A nut holds a turning hose spigot on the head of a pool cleaner, and a PP guard wheel turns on the nut. Heights are from the shoulder on the ASA head. The neck is 47.2 mm across and ends at 17.5 mm. It has two turns of right-hand round thread, 49 mm over the crests, with 3.5 mm pitch and 45 degree flanks, starting at 8.5 mm. Two opposite bumps, 3.8 mm wide and 3 mm high, stand on the shoulder at 23.6 mm radius and are there to stop loosening. The spigot's 47 mm shoulder and its washers reach up to 23.5 mm, and its 42 mm barrel passes out through the nut. The wheel's hub is 21.25 mm long with a 54.5 mm bore. Hose pull is 100 N, beats come several times a second, and tightening is by hand. 30,000 a year, in chlorinated water.

An unscrewing core would be dear for a two-turn thread. In HDPE the shallow round thread can be stripped off a plain core while warm, and a PP wheel runs well on it.

The thread overlaps the neck's by 0.7 mm. Over two turns that is about 210 mm², so 100 N gives about 0.5 MPa. The skirt bottoms on the shoulder, which sets the ceiling at 24 mm and leaves the spigot 0.5 mm of end play however hard the nut is tightened.

Outside, the skirt is a 54 mm journal, with 0.5 mm of play in the wheel. A 57 mm flange from 21.5 mm traps the hub with 0.25 mm to spare. Twelve notches inside the foot click over the two bumps, one every 30 degrees, so the beat can't work the nut loose. Forty-eight grooves round the flange give wet fingers a grip.

CAD program (CadQuery, mm):

```python
"""Union nut. Traps the spigot's shoulder; its skirt bottoms on the head and is the wheel's journal."""

import cadquery as cq
from math import radians, sqrt, tan

DRAFT = 1
FINE_DRAFT = 0.6
PLAY = 0.25
SHOULDER = 642
THREAD_D, THREAD_DEPTH, THREAD_TIP_R, THREAD_PITCH, THREAD_TURNS, THREAD_START, NECK_END = 49, 0.9, 0.8, 3.5, 2, 650.5, 659.5
THREAD_ROOT_D, THREAD_PLAY, THREAD_APEX = THREAD_D - 2 * THREAD_DEPTH, 0.2, THREAD_TIP_R * (sqrt(2) - 1)
DETENT_R, DETENT_H, NOTCHES = 1.9, 3, 12
JOURNAL_D = 42
COLLET_T = 3
WASHER_T = 1.5
SWIVEL_BORE = JOURNAL_D + 2 * PLAY
NUT_CEILING = NECK_END + 2 * WASHER_T + COLLET_T + 2 * PLAY
NUT_SKIRT_D, NUT_D, NUT_FLANGE, NUT_RIM, NUT_TOP, KNURLS = 54, 57, 663.5, 3, 670, 48


def tand(a):
    return tan(radians(a))


def turned(*profile):
    """A body of revolution about z, from corners (radius, height)."""
    return cq.Workplane("XZ").polyline(profile).close().revolve(360, (0, 0, 0), (0, 1, 0))


def thread_ridge(crest, way, start):
    """A moulded right-hand round thread with 45 degree flanks; from its crest it widens outward (1) or inward (-1)."""
    root = THREAD_DEPTH + 0.3
    half_width = THREAD_APEX + root
    tangent = THREAD_TIP_R / sqrt(2)
    tip = crest + way * (tangent - THREAD_APEX)
    path = cq.Wire.makeHelix(THREAD_PITCH, THREAD_PITCH, crest, center=cq.Vector(0, 0, start))
    turn = (
        cq.Workplane("XZ")
        .moveTo(crest + way * root, start - way * half_width)
        .lineTo(crest + way * root, start + way * half_width)
        .lineTo(tip, start + way * tangent)
        .threePointArc((crest, start), (tip, start - way * tangent))
        .close()
        .sweep(path, isFrenet=True)
    )
    return [turn.translate((0, 0, k * THREAD_PITCH)) for k in range(THREAD_TURNS)]


flange, ceiling, top = NUT_FLANGE - SHOULDER, NUT_CEILING - SHOULDER, NUT_TOP - SHOULDER
skirt, r, crest = NUT_SKIRT_D / 2, THREAD_D / 2, THREAD_ROOT_D / 2 + THREAD_PLAY
bearing_flank = 2 * THREAD_APEX + r - crest + 0.02
foot = skirt - flange * tand(FINE_DRAFT)

part = turned(
    (r + 0.8, 0),
    (foot - 0.4, 0),
    (foot, 0.4),
    (skirt, flange),
    (NUT_D / 2, flange),
    (NUT_D / 2 - 0.1, flange + NUT_RIM),
    (SWIVEL_BORE / 2 + 1.2, top),
    (SWIVEL_BORE / 2, top),
    (SWIVEL_BORE / 2 + 0.08, ceiling),
    (r, ceiling),
    (r + ceiling * tand(DRAFT), 0.4),
)
for turn in thread_ridge(crest, 1, THREAD_START - SHOULDER - bearing_flank):
    part = part.union(turn)

notch = turned(
    (0, 0),
    (DETENT_R + 0.1, 0),
    (DETENT_R + 0.05, DETENT_H / 2 + 0.2),
    (DETENT_R / 2, DETENT_H + 0.3),
    (0, DETENT_H + 0.3),
).val()
notches = (
    cq.Workplane("XY")
    .polarArray(THREAD_ROOT_D / 2, 0, 360, NOTCHES)
    .eachpoint(lambda loc: notch.moved(loc))
)
part = part.cut(notches)

knurls = (
    cq.Workplane("XY")
    .workplane(offset=flange)
    .polarArray(NUT_D / 2 + 0.3, 180 / KNURLS, 360, KNURLS)
    .circle(1)
    .extrude(top - flange, taper=-DRAFT)
)
part = part.cut(knurls)

result = part
```
